Four of these 30 mm wheels carry a 21 g solar toy car over smooth dry floors, 400,000 a year, and the driven pair must pass on 10 mN of push. Each is pressed by hand on a smooth 2 mm axle with 0.3 mm end chamfers until it seats on the axle's end, 8.2 mm outward from the face of a spacer that its hub must then touch; there is 10.2 mm of room outward from that face, and on one wheel a turning pinion ends 0.3 mm short of the face and reaches 13.7 mm from the axis. A 15 N knock can strike the tyre's side 13.8 mm from the axis, and no axle end may be exposed.

The driven pair carries about 0.1 N, so 10 mN of push needs a friction coefficient of only 0.1. Hard PP gives that, and wheel and tyre become one injection moulding.

The blind bore is 8.2 mm deep and covers the axle's end. It guides at 2.02 mm, so the wheel goes on square, and grips over a 1.7 mm land of 1.95 mm. The hub stands 1 mm proud of the tyre's edge, which keeps the tyre at least 1 mm from the pinion.

The face is 1.2 mm thick with six spokes. If one spoke took the whole knock, 15 × 8.8 = 132 N mm, it would see about 240 MPa. A 1.1 mm rib behind each, falling from 4.5 to 2 mm high, brings that to about 25 MPa.

The mould parts at the tread's crown. The outer tread rows are 0.25 mm lower than the middle ones, whose grooves are 0.22 mm deep, so both halves draw off freely.

The model, in CadQuery:

```python
"""Wheel. A cup with a block tread, a raised face with six ribbed spokes, and a hub that grips the axle and seats on its end.

The tyre's open edge is at z = 0 and +z points outward; the hub meets the spacer's face at z = -1.
"""

from math import cos, pi, radians, sin, tan
import cadquery as cq

DRAFT = 1
LEAD_IN = 0.3
AXLE_D = 2
GUIDE_BORE, TIGHT_BORE, LAND_RAMP = 2.02, 1.95, 0.2
WHEEL_LAND = 1.7
WHEEL_D, TYRE_W, TYRE_BORE = 30, 8.2, 27.6
TREAD_ROWS, TREAD_BLOCKS, TREAD_STEP = 4, 80, 0.25
GROOVE_W, GROOVE_FLOOR, GROOVE_DEPTH = 0.5, 0.3, 0.22
SHOULDER_R, SIDEWALL_T = 0.4, 1
SIPES, SIPE_L, SIPE_W, SIPE_DEPTH, SIPE_SLANT, SIPE_CIRCLE = 60, 2, 0.4, 0.12, 45, 26.6  # sidewall pattern
FACE_D, WHEEL_W, FACE_T = 24, 9, 1.2
SPOKES, SPOKE_W, WINDOW_IN, WINDOW_OUT, WINDOW_R = 6, 2.3, 5, 10, 0.7  # outer face
DIMPLE_D, DIMPLE_CIRCLE, RING_D, RING_W, ORNAMENT_DEPTH = 0.9, 7.2, 4.3, 0.4, 0.25  # outer face
HUB_D, HUB_OUT = 5, 1
HUB_BORE_L, ROOT_R = 8.2, 0.5  # the axle's end seats on the bore's floor
WHEEL_RIB_T, WHEEL_RIB_AT_HUB, WHEEL_RIB_AT_TYRE = 1.1, 4.5, 2  # a rib behind each spoke, and its heights over the web
HUB_FLOOR = HUB_BORE_L - HUB_OUT
SLOPE = tan(radians(DRAFT))


def bore_section(z0, *outline):
    """Half section of a bore that opens at z0 and follows the points (radius, z)."""
    return cq.Workplane("XZ").polyline([(0, z0), *outline, (0, outline[-1][1])]).close()


def grip_bore(guide_d, tight_d, z0, z1, land, *end):
    """From the mouth at z0: lead-in, guide, and a tight land that ends at z1."""
    guide, tight = guide_d / 2, tight_d / 2
    return bore_section(z0, (guide + LEAD_IN, z0), (guide, z0 + LEAD_IN), (guide, z1 - land - LAND_RAMP), (tight, z1 - land), (tight, z1), *end)


def tread_groove():
    """One groove across one row of the tread, narrowing toward the crown; +x is outward."""
    floor, mouth = GROOVE_FLOOR / 2, GROOVE_W - GROOVE_FLOOR / 2
    return (
        cq.Workplane("XY")
        .polyline([(-GROOVE_DEPTH, -floor), (GROOVE_DEPTH, -mouth), (GROOVE_DEPTH, mouth), (-GROOVE_DEPTH, floor)])
        .close()
        .extrude(TYRE_W / TREAD_ROWS, taper=DRAFT)
    )


def spoke_rib():
    """A rib that hangs from the web at z = 0 and runs along +x, from within the hub into the tyre."""
    start, end = AXLE_D, (TYRE_BORE + SIDEWALL_T / 2) / 2
    top = WHEEL_RIB_T / 2
    bottom = top - WHEEL_RIB_AT_HUB * SLOPE
    below = (
        cq.Workplane("XZ")
        .polyline([(start, -WHEEL_RIB_AT_HUB), (end, -WHEEL_RIB_AT_HUB), (end, -WHEEL_RIB_AT_TYRE)])
        .close()
        .extrude(WHEEL_RIB_T, both=True)
    )
    return (
        cq.Workplane("YZ", origin=(start, 0, 0))
        .polyline([(-bottom, -WHEEL_RIB_AT_HUB), (bottom, -WHEEL_RIB_AT_HUB), (top, 0), (-top, 0)])
        .close()
        .extrude(end - start)
        .cut(below)
    )


r, row, crown = WHEEL_D / 2, TYRE_W / TREAD_ROWS, TYRE_W / 2
low, web, floor = r - TREAD_STEP, WHEEL_W - FACE_T, TYRE_W - SIDEWALL_T
groove = tread_groove().val()

hub_root = (HUB_D / 2 + (web + HUB_OUT) * SLOPE / 2, web)
face_root = (FACE_D / 2 - FACE_T, web)
tyre_root = (TYRE_BORE / 2 - floor * SLOPE, floor)
shoulder = (low - row * SLOPE, TYRE_W)
section = cq.Sketch().polygon([
    (0, -HUB_OUT), (HUB_D / 2, -HUB_OUT), hub_root,
    face_root, (FACE_D / 2 - FACE_T / 2, floor), tyre_root, (TYRE_BORE / 2, 0),
    (low - row * SLOPE, 0), (low, row), (r - row * SLOPE, row), (r, crown),
    (r - row * SLOPE, crown + row), (low, crown + row), shoulder,
    (FACE_D / 2 + (WHEEL_W - TYRE_W) * 5 * SLOPE, TYRE_W), (FACE_D / 2, WHEEL_W), (0, WHEEL_W), (0, -HUB_OUT)])
for corner, radius in ((shoulder, SHOULDER_R), (tyre_root, SHOULDER_R), (hub_root, ROOT_R), (face_root, ROOT_R)):
    section = section.reset().vertices(cq.selectors.NearestToPointSelector((*corner, 0))).fillet(radius)
wheel = cq.Workplane("XZ").placeSketch(section.reset()).revolve(360, (0, 0, 0), (0, 1, 0))

rib = spoke_rib().translate((0, 0, web))
for i in range(SPOKES):
    wheel = wheel.union(rib.rotate((0, 0, 0), (0, 0, 1), i * 360 / SPOKES))
seat = (AXLE_D / 2 - LEAD_IN, HUB_FLOOR)
bore = grip_bore(GUIDE_BORE, TIGHT_BORE, -HUB_OUT, HUB_FLOOR - LEAD_IN, WHEEL_LAND, seat)
wheel = wheel.cut(bore.revolve(360, (0, 0, 0), (0, 1, 0)))

# Spoked face
face = cq.Workplane("XY", origin=(0, 0, WHEEL_W))
corner_r = WINDOW_IN / cos(pi / SPOKES)
hexagon = [(corner_r * cos(2 * pi * i / SPOKES), corner_r * sin(2 * pi * i / SPOKES)) for i in range(SPOKES)]
windows = cq.Sketch().circle(WINDOW_OUT).polygon([*hexagon, hexagon[0]], mode="s")
for i in range(SPOKES // 2):
    windows = windows.rect(2 * WINDOW_OUT + 2, SPOKE_W, i * 360 / SPOKES, mode="s")
windows = windows.reset().vertices().fillet(WINDOW_R).reset()
wheel = wheel.cut(face.placeSketch(windows).extrude(-FACE_T, taper=3 * DRAFT))

ring = (
    cq.Workplane("XY", origin=(0, 0, WHEEL_W))
    .circle(RING_D / 2)
    .circle(RING_D / 2 - RING_W)
    .extrude(-ORNAMENT_DEPTH)
)
dimples = (
    cq.Workplane("XY", origin=(0, 0, WHEEL_W))
    .polarArray(DIMPLE_CIRCLE / 2, 180 / SPOKES, 360, SPOKES)
    .circle(DIMPLE_D / 2)
    .extrude(-ORNAMENT_DEPTH)
)
wheel = wheel.cut(ring).cut(dimples)

# Sidewall sipes, and the staggered tread: the outer rows lie below the middle rows' grooves, so all draw away from the crown
sipe = cq.Workplane("XY").rect(SIPE_L, SIPE_W).extrude(-SIPE_DEPTH).rotate((0, 0, 0), (0, 0, 1), SIPE_SLANT).val()
wheel = wheel.cut(
    cq.Workplane("XY", origin=(0, 0, TYRE_W))
    .polarArray(SIPE_CIRCLE / 2, 0, 360, SIPES)
    .eachpoint(lambda loc: sipe.moved(loc), True)
)
rows = ((0, 1, low), (row, 1, r), (TYRE_W - row, -1, r), (TYRE_W, -1, low))
for n, (z, up, top) in enumerate(rows):
    wheel = wheel.cut(
        cq.Workplane(cq.Plane((0, 0, z), (1, 0, 0), (0, 0, up)))
        .polarArray(top, n * 180 / TREAD_BLOCKS, 360, TREAD_BLOCKS)
        .eachpoint(lambda loc: groove.moved(loc), True)
    )

result = wheel
```
